A user locks the tilt of a tabletop telescope with finger and thumb, in the dark and perhaps with cold hands. This knob turns the locking screw.

- Screw: standard M4 × 25 hexagon bolt, head 7 mm across flats and 2.8 mm high. It must turn with the knob and never come loose from it.
- Datum: the bolt's tip when the lock is tight. The head's wall, through which the bolt passes, has its outer face 12.5 mm from the tip.
- A small screw head, 5.5 mm across, stands 2.4 mm out of that wall, 10.6 mm from the bolt's axis. The knob must clear it when tight.
- Torque: up to 0.5 N m.
- 100,000 a year, at low cost.

ABS moulded straight over the bolt's head gives a joint that can't loosen and needs no assembly. The hexagon carries the torque: 0.5 N m on six half flats, 2.8 × 2.0 mm each at a mean lever of 1 mm, is about 15 MPa, which ABS bears.

The grip is 20.4 mm across with 30 shallow flutes, and the knob is 16 mm high. At that width it overlaps the small screw's head, so height has to give the clearance. The bolt head seats 8.5 mm up inside the knob, which puts the skirt 25 - 8.5 = 16.5 mm from the tip. The screw's head ends at 14.9 mm, so 1.6 mm remains when tight, and more as the lock opens.

The underside is cored, with a deeper ring round the middle, and the top is dished 2.8 mm. That avoids a thick lump round the bolt, and still leaves 4 mm of plastic under its head and 1.9 mm over it.

CAD program (CadQuery, mm):

```python
"""Lock knob. Its skirt, at z = 0, stands clear of the small screw's head when the lock is tight. The bolt's tip is at z = -16.5."""

from math import cos, radians, sin, sqrt, tan
import cadquery as cq

LOCK_BOLT = (4, 25, 7, 2.8, 8.5)


def polar(r, angle):
    return r * cos(radians(angle)), r * sin(radians(angle))


def flutes(d, count, depth):
    return [polar(d / 2 - dip, (k + step) * 360 / count) for k in range(count) for step, dip in ((-0.25, 0), (0.25, 0), (0.5, depth))]


def turned(corners):
    """Revolves (radius, height) corners about the Z axis."""
    return cq.Workplane("XZ").polyline(corners).close().revolve(360, (0, 0, 0), (0, 1, 0))


def prism(corners, depth, taper):
    """Raises a list of counterclockwise corners from the XY plane, with draft."""
    base = [cq.Vector(x, y, 0) for x, y in corners]
    inset = depth * tan(radians(taper))
    top = []
    for k, corner in enumerate(base):
        before = (corner - base[k - 1]).normalized()
        after = (base[(k + 1) % len(base)] - corner).normalized()
        shift = (after - before) * (inset / before.cross(after).z)
        top.append(corner + shift + cq.Vector(0, 0, depth))

    outlines = [base, top]
    for k in range(len(base)):
        outlines.append([base[k - 1], base[k], top[k], top[k - 1]])
    faces = [cq.Face.makeFromWires(cq.Wire.makePolygon(points, close=True)) for points in outlines]
    return cq.Workplane(obj=cq.Solid.makeSolid(cq.Shell.makeShell(faces)))


def knob_bolt(bolt):
    d, length, flats, head, seat = bolt
    return make_hex_bolt(d, length, flats, head).translate((0, 0, seat))


def make_hex_bolt(d, length, flats, head):
    shank = cq.Workplane("XY").circle(d / 2).extrude(-length).faces("<Z").chamfer(0.12 * d)
    return cq.Workplane("XY").polygon(6, 2 * flats / sqrt(3)).extrude(head).union(shank)


cap = (
    turned([(0, 5.5), (9.3, 5.5), (9.1, 16), (7.4, 16), (7.2, 13.2), (0, 13.2)])
    .faces(">Z")
    .edges(cq.selectors.RadiusNthSelector(-1))
    .fillet(0.7)
)

result = (
    prism(flutes(20.4, 30, 0.5), 5.5, 1)
    .union(cap)
    .cut(turned([(0, 0), (8, 0), (7.3, 10), (5.8, 10), (5.7, 4.5), (0, 4.5)]))
    .cut(knob_bolt(LOCK_BOLT))
)
```
